Design the tail trim of a 260 g indoor robot car. It must stay on by itself while the body is off, and take bumps of about 23 N. Coordinates run from the car's middle, x forward, y left, z up from the floor.

The circuit board lies at z 26.5 to 28.1; its rear edge, x -79.1, is 44 wide and slants to (-68, ±33). The body's 1.6 mm wall ends at z 27, with the tail at x -81, flanks at y ±41 and 45° corners 8 deep; a rib inside each corner has its rear face at x -73.9 and its foot at z 31.1. Wheel arches end at x -73.8, y ±50.4, and tyres at x -71. A USB-C plug enters at y 10.2, z 29.7; its 12.35 wide grip gets room of 13 x 7. A slide switch at y -8.5 moves 1.5 sideways; its knob ends at x -81.4, z 28.3 to 29.4, and a fingertip has to reach it. Tools only open and shut.

The piece is injection moulded in smoked polycarbonate, which survives knocks. It slides onto the board from behind: 1.3 mm lips lap 2 mm over the slanted edges, and a 4 mm wide jaw under each squeezes the board by 0.1 mm. That holds it with the body off. The lips are open above the jaws, so no slide is needed.

Hollow plugs, 5.1 mm long, stand in the body's corners between tail wall and rib, with 0.2 mm play at the wall and 0.35 mm at the rib, and chamfers lead them in.

The room for the USB grip reaches down to z 26.2, so the middle of the trim is cut to that height over 47 mm. At the switch it dips another 0.8 mm over a width of 13.6 mm, and a fingertip can get at the knob; the plate is thickened below to make up for the dip. The trim stands 1.9 mm outside the tail and takes the bump before the knob does. Its ears end 1.5 mm short of the tyres.

The part in CadQuery (millimetres):

```python
"""Rear bumper."""

from math import radians, tan
import cadquery as cq

SIDES = (1, -1)  # left, right
DRAFT, RIB_DRAFT, ROOT_R = 2, 0.5, 0.5
CRUSH = 0.1
CRUSH_R = 0.3
WHEELBASE = 99
TYRE_D = 43
AXLE_X, AXLE_Z = WHEELBASE / 2, TYRE_D / 2
MOTOR_H = 10
BOARD_T, BOARD_Y, BOARD_FRONT, BOARD_REAR = 1.6, 33, 80.3, -79.1
BOARD_Z = AXLE_Z + MOTOR_H / 2
BOARD_TOP = BOARD_Z + BOARD_T
BOARD_FRONT_CUT = [(BOARD_FRONT, 17.5), (69, BOARD_Y)]
BOARD_REAR_CUT = [(-68, BOARD_Y), (BOARD_REAR, 22)]
WALL = 1.6
RIM_Z = 27
TAIL_X = -81
BODY_Y = 41
REAR_CORNER = 8
ARCH_FOOT = 24.3
RIB = 1
REAR_POCKET_X = -73.4
TRIM_OUT, TRIM_Z, TRIM_CREASE_Z, TRIM_BEVEL, TRIM_GAP = 1.9, 17.4, 25, 40, 0.35
TRIM_EAR_Y, TRIM_EAR_Z, TRIM_EAR_X, TRIM_TAB = 50.7, 23.6, 23, (69.6, 36.5)  # the ears end so far from an axle
LIP_T = 1.3
LIP_LAP = 2
PLUG_Z = 33
PLUG_WALL = 1.2
PLUG_PLAY = 0.2
PLUG_LEAD_IN = 0.5
LIP_TOP = BOARD_TOP + LIP_T
JAW_W, JAW_WINDOW = 4, 4.8
STEP_Y, STEP_Z, FINGER_DIP = 23.6, 26.2, 0.8  # the rear bumper is lower under the USB plug, and lower still under the switch
POWER_AT = (-76.8, -8.5, -90)
POWER_GATE_W = 13.6


def slope(degrees):
    return tan(radians(degrees))


def both_sides(half):
    """A whole outline from the corners of its left half, listed from the front."""
    return half + [(x, -y) for x, y in reversed(half)]


def block(x0, x1, y0, y1, z0, z1, draft=0.0):
    """A block with these sides at z0, which leans in by the draft toward z1."""
    return prism([(x0, y0), (x1, y0), (x1, y1), (x0, y1)], z0, z1, draft)


def prism(corners, z0, z1, draft=0.0, inset=0.0):
    """An outline at z0, drawn in by inset, which leans in by the draft toward z1."""
    wires = []
    for z in (z0, z1):
        points = drawn_in(corners, inset + abs(z - z0) * slope(draft))
        wires.append(cq.Wire.makePolygon([cq.Vector(x, y, z) for x, y in points], close=True))
    return cq.Workplane(obj=cq.Solid.makeLoft(wires, True))


def drawn_in(corners, by):
    """The corners of an outline whose sides are all moved inward by so much."""
    points = [cq.Vector(x, y, 0) for x, y in corners]
    turn = 1 if sum(a.cross(b).z for a, b in zip(points, points[1:] + points[:1])) > 0 else -1
    inward = [cq.Vector(0, 0, turn).cross(b - a).normalized() for a, b in zip(points, points[1:] + points[:1])]
    moved = [p + (m + n) * (by / (1 + m.dot(n))) for p, m, n in zip(points, inward[-1:] + inward, inward)]
    return [(p.x, p.y) for p in moved][::turn]


def crush_rib(length):
    """A thin round rib along z, with its lead-in at z = 0; it flattens when the fit is pressed."""
    return (
        cq.Workplane("XZ")
        .polyline([(0, 0), (0.1, 0), (CRUSH_R, 0.6), (CRUSH_R, length), (0, length)])
        .close()
        .revolve(360, (0, 0, 0), (0, 1, 0))
    )


BOARD_BLANK = both_sides(BOARD_FRONT_CUT + BOARD_REAR_CUT)


def board_relief():
    """The room for the board's edge under the lips of the trim."""
    return prism(BOARD_BLANK, BOARD_TOP, TRIM_CREASE_Z - 1, -3, -TRIM_GAP)


def trim(outline, keep, ear_root):
    """The trim without its jaws and plugs: a bevelled plate under the shell's rim, a skirt that rises to the ears, a lip over the board."""
    inside = (
        prism(outline, TRIM_CREASE_Z, TRIM_Z - 1, -RIB_DRAFT, WALL + 0.1)
        .intersect(block(-100, 100, WALL - TRIM_EAR_Y, TRIM_EAR_Y - WALL, TRIM_CREASE_Z, TRIM_Z - 1, -DRAFT))
        .faces(">Z")
        .edges()
        .fillet(ROOT_R)
    )
    run, rise = TRIM_EAR_Y - ear_root, TRIM_EAR_Z - TRIM_Z
    under_ear = (
        cq.Workplane("YZ")
        .polyline([
            (ear_root - run, TRIM_Z - rise),
            (ear_root + 3 * run, TRIM_Z - rise),
            (ear_root + 3 * run, TRIM_Z + 3 * rise),
        ])
        .close()
        .extrude(100, both=True)
    )
    return (
        prism(outline, TRIM_CREASE_Z, RIM_Z, TRIM_BEVEL)
        .union(prism(outline, TRIM_CREASE_Z, TRIM_Z, DRAFT))
        .cut(inside)
        .cut(under_ear)
        .cut(under_ear.mirror("XZ"))
        .union(prism(BOARD_BLANK, RIM_Z, LIP_TOP, DRAFT, -TRIM_GAP - LIP_T))
        .cut(board_relief())
        .cut(prism(BOARD_BLANK, BOARD_TOP, PLUG_Z, -DRAFT, LIP_LAP))
        .intersect(prism(keep, TRIM_CREASE_Z, PLUG_Z, 1).union(prism(keep, TRIM_CREASE_Z, TRIM_Z - 1, 1)))
    )


def jaw_places(end):
    """The middles of the board's two slanted edges at one end; x points outward."""
    (x0, y0), (x1, y1) = BOARD_FRONT_CUT if end > 0 else BOARD_REAR_CUT
    return [
        cq.Location(cq.Plane(((x0 + x1) / 2, s * (y0 + y1) / 2, 0), (y1 - y0, s * (x0 - x1), 0), (0, 0, 1)))
        for s in SIDES
    ]


def jaw_window():
    """The gap in a bumper's lip through which the mould forms a jaw."""
    return block(-LIP_LAP - 1, 0, -JAW_WINDOW / 2, JAW_WINDOW / 2, TRIM_CREASE_Z, PLUG_Z, -3)


def jaw():
    """It reaches under the board and squeezes it against the lip with two crush ribs; its root stops on the board's edge."""
    top = BOARD_Z - CRUSH
    part = (
        cq.Workplane("XZ")
        .polyline([
            (-LIP_LAP, TRIM_CREASE_Z),
            (1, TRIM_CREASE_Z),
            (1, LIP_TOP),
            (0.1, LIP_TOP),
            (0, top),
            (0.7 - LIP_LAP, top),
            (0.05 - LIP_LAP, top - 0.4),
        ])
        .close()
        .extrude(JAW_W, both=True)
        .intersect(block(-2 * LIP_LAP, 2 * LIP_LAP, -JAW_W / 2, JAW_W / 2, TRIM_CREASE_Z, LIP_TOP, DRAFT))
    )
    rib = crush_rib(LIP_LAP).rotate((0, 0, 0), (0, 1, 0), 90)
    for s in SIDES:
        part = part.union(rib.translate((0.5 - LIP_LAP, s * JAW_W / 4, BOARD_Z + CRUSH - CRUSH_R)))
    return part


def trim_plug(corners, draft):
    """A plug that goes up into a pocket of the shell, with its lead-in."""
    return prism(corners, RIM_Z, PLUG_Z, draft).faces(">Z").edges().chamfer(PLUG_LEAD_IN)


def bumper(end, face, corner):
    """The trim of the nose (end = 1) or the tail (-1), for a body that ends at face with this corner."""
    x, y, ear = abs(face) + TRIM_OUT, BODY_Y + TRIM_OUT, AXLE_X + ARCH_FOOT + TRIM_OUT + 0.5
    y0 = BODY_Y - corner + TRIM_OUT * slope(22.5)
    turn = [(x - (y - y0), y), (ear, y)] if x - (y - y0) > ear else [(ear, y0 + x - ear)]
    outline = [(x, y0), *turn, (ear, 60), (AXLE_X, 60)]
    tab_x, tab_y = TRIM_TAB
    keep = [(100, TRIM_EAR_Y), (AXLE_X + TRIM_EAR_X, TRIM_EAR_Y), (AXLE_X + TRIM_EAR_X, tab_y), (tab_x, tab_y)]
    part = trim(*(both_sides([(end * u, v) for u, v in half]) for half in (outline, keep)), turn[-1][1])
    for place in jaw_places(end):
        part = part.cut(cq.Workplane(obj=jaw_window().val().moved(place)))
    for place in jaw_places(end):
        part = part.union(cq.Workplane(obj=jaw().val().moved(place)))
    return part


x0, x1, y0 = TAIL_X + WALL + PLUG_PLAY, REAR_POCKET_X - RIB / 2 - PLUG_PLAY, 28.6
y1 = BODY_Y - REAR_CORNER - (WALL + PLUG_PLAY) * slope(22.5)
y, half = POWER_AT[1], POWER_GATE_W / 2
part = (
    bumper(-1, TAIL_X, REAR_CORNER)
    .cut(block(TAIL_X - 5, BOARD_REAR + 6, -STEP_Y, STEP_Y, STEP_Z, PLUG_Z, -20))
    .union(block(TAIL_X - 1, BOARD_REAR - 0.6, y - half - PLUG_WALL, y + half + PLUG_WALL, TRIM_CREASE_Z, TRIM_CREASE_Z - FINGER_DIP, DRAFT))
    .cut(block(TAIL_X - 5, BOARD_REAR + 6, y - half, y + half, STEP_Z - FINGER_DIP, RIM_Z, -DRAFT))
)
for s in SIDES:
    plug = [(x0, s * y0), (x1, s * y0), (x1, s * (y1 + x1 - x0)), (x0, s * y1)]
    part = part.union(trim_plug(plug, DRAFT))
    part = part.cut(prism(plug, TRIM_CREASE_Z, PLUG_Z - PLUG_WALL, DRAFT, PLUG_WALL + 0.2))

result = part
```
